Our drone measures its airspeed with a 4 mm aluminium tube that points forward above the left wing's root. Please design what carries it. One per aircraft, 150 a year.

Positions are in mm from the centreline (x), the nose (y aft) and the belly (z). The tube's axis runs fore and aft at x 131.5, z 66, with its tip at y 32. Its ring of static holes at y 44 needs undisturbed air. A block on the tube, 7.4 wide, begins just behind y 109.

The only ground to stand on is a thin plastic cover, which begins at y 79. Its top is a cylinder of 301 radius whose straight lines sweep aft 32° going outboard. Under the tube it is at z 57.5 at y 83 and at z 59.6 at y 109. The body's side is at x 122. Air comes at up to 25 m/s, and the wing gets knocked in its case.

The foot has to match a surface that curves and sweeps at once. Printing in PA12 gives that shape directly, without a tool, and the nylon takes knocks.

The holder is a bar 10 mm wide and 8 mm high round the tube, from y 83 to 109. The 4.2 mm bore lets the tube slide in from behind for gluing, until its block meets the rear face. The front end is level with the foot, to keep away from the static holes' air. A bar from y 60 supports the tube well ahead of the cover, but ends only 16 mm behind the holes. Its blunt face of 80 mm² acts like a source 2.5 mm inside it and raises the pressure at the holes by about 80 / (2π × 18.5²) = 4% of the dynamic pressure, so the airspeed reads 2% low. From y 83 the faces of bar and foot together, 116 mm² and 39 mm behind the holes, add about 116 / (2π × 42²) = 1%, or 0.5% of the airspeed. The price is that 51 mm of tube stands free ahead of the bar instead of 28 mm, so a knock on its tip bends it with 1.8 times the moment.

The foot is 8 mm wide and runs the bar's whole length, from y 83 to 109, with cover under all of it. Its underside is cut to the cover's own curve, so the glue line is even over 26 mm. The bar's corners are rounded to 2 mm. Its inner side stands 4.5 mm clear of the body, so the wing can be slid on and off.

CAD program (OpenSCAD, mm):

```openscad
// Pitot holder.

$fn = 96;

COVER_T = 0.8;
SPAN = 1219;
BODY_W = 244;
SWEEP = 32;
ROOT_X = BODY_W / 2;  // where the leading edge meets the body
ROOT_Y = 26;
WING_Z = 25;  // the flat of the underside
LIP_R = 45;  // under the nose
LIP_TURN = 35;
NOSE_R = 6;
NOSE_TURN = 102;
BROW_R = 36;
BROW_TURN = 31;
CROWN_R = 300;
CROWN_TURN = 18;
LINK = 1;  // straight between two arcs of a section
FLAT_END = 125;  // the underside rises to the trailing edge
HEEL_R = 400;
HEEL_TURN = 6;
PITOT_X = 131.5;
PITOT_Z = 66;
PITOT_D = 4;
HOLDER_W = 10;
HOLDER_H = 8;
HOLDER_R = 2;
HOLDER_Y = [83, 109];
HOLDER_FOOT = 83;  // the bar starts level with its foot, well behind the static holes
FOOT_H = 15;

RUN_OUT = 100;  // the section is drawn on past its trailing edge
LIP_U = NOSE_R + (LIP_R - NOSE_R) * sin(LIP_TURN) + LINK * cos(LIP_TURN);
ARC_STEP = 0.5;  // degrees between the points of an arc

AEROFOIL_START = [
    FLAT_END + HEEL_R * sin(HEEL_TURN) + RUN_OUT * cos(HEEL_TURN),
    WING_Z + HEEL_R * (1 - cos(HEEL_TURN)) + RUN_OUT * sin(HEEL_TURN)
];
AEROFOIL = [
    RUN_OUT,
    [HEEL_R, HEEL_TURN],
    FLAT_END - LIP_U,
    [LIP_R, LIP_TURN],
    LINK,
    [NOSE_R, NOSE_TURN],
    LINK,
    [BROW_R, BROW_TURN],
    LINK,
    [CROWN_R, CROWN_TURN],
    1.5 * RUN_OUT
];

function outward(heading) = [-sin(heading), cos(heading)];

// Straights (a length) and clockwise arcs (radius, degrees), each tangent to the last; "off" is outward.
function profile(start, heading, steps, off = 0, k = 0) =
    k == len(steps) ? [start + off * outward(heading)]
    : is_list(steps[k])
        ? let (
            radius = steps[k][0],
            turn = steps[k][1],
            centre = start - radius * outward(heading),
            n = ceil(turn / ARC_STEP)
        )
        concat(
            [for (i = [0 : n - 1]) centre + (radius + off) * outward(heading - turn * i / n)],
            profile(centre + radius * outward(heading - turn), heading - turn, steps, off, k + 1)
        )
        : concat(
            [start + off * outward(heading)],
            profile(start + steps[k] * [cos(heading), sin(heading)], heading, steps, off, k + 1)
        );

module wing_place() {
    translate([ROOT_X, ROOT_Y, 0])
        rotate([0, 0, SWEEP])
            children();
}

module cover() {
    wing_place()
        rotate([90, 0, 90])
            linear_extrude(SPAN / 4)
                polygon(profile(AEROFOIL_START, 180 + HEEL_TURN, AEROFOIL, COVER_T));
}

module holder() {
    difference() {
        union() {
            translate([PITOT_X, HOLDER_Y[1], PITOT_Z])
                rotate([90, 0, 0])
                    linear_extrude(HOLDER_Y[1] - HOLDER_Y[0])
                        offset(r = HOLDER_R)
                            square([HOLDER_W - 2 * HOLDER_R, HOLDER_H - 2 * HOLDER_R], center = true);
            translate([PITOT_X - (HOLDER_W - 2) / 2, HOLDER_FOOT, PITOT_Z - FOOT_H])
                cube([HOLDER_W - 2, HOLDER_Y[1] - HOLDER_FOOT, FOOT_H]);
        }
        cover();  // its foot follows the root cover
        translate([PITOT_X, 0, PITOT_Z])
            rotate([-90, 0, 0])
                cylinder(d = PITOT_D + 0.2, h = BODY_W);
    }
}

holder();
```
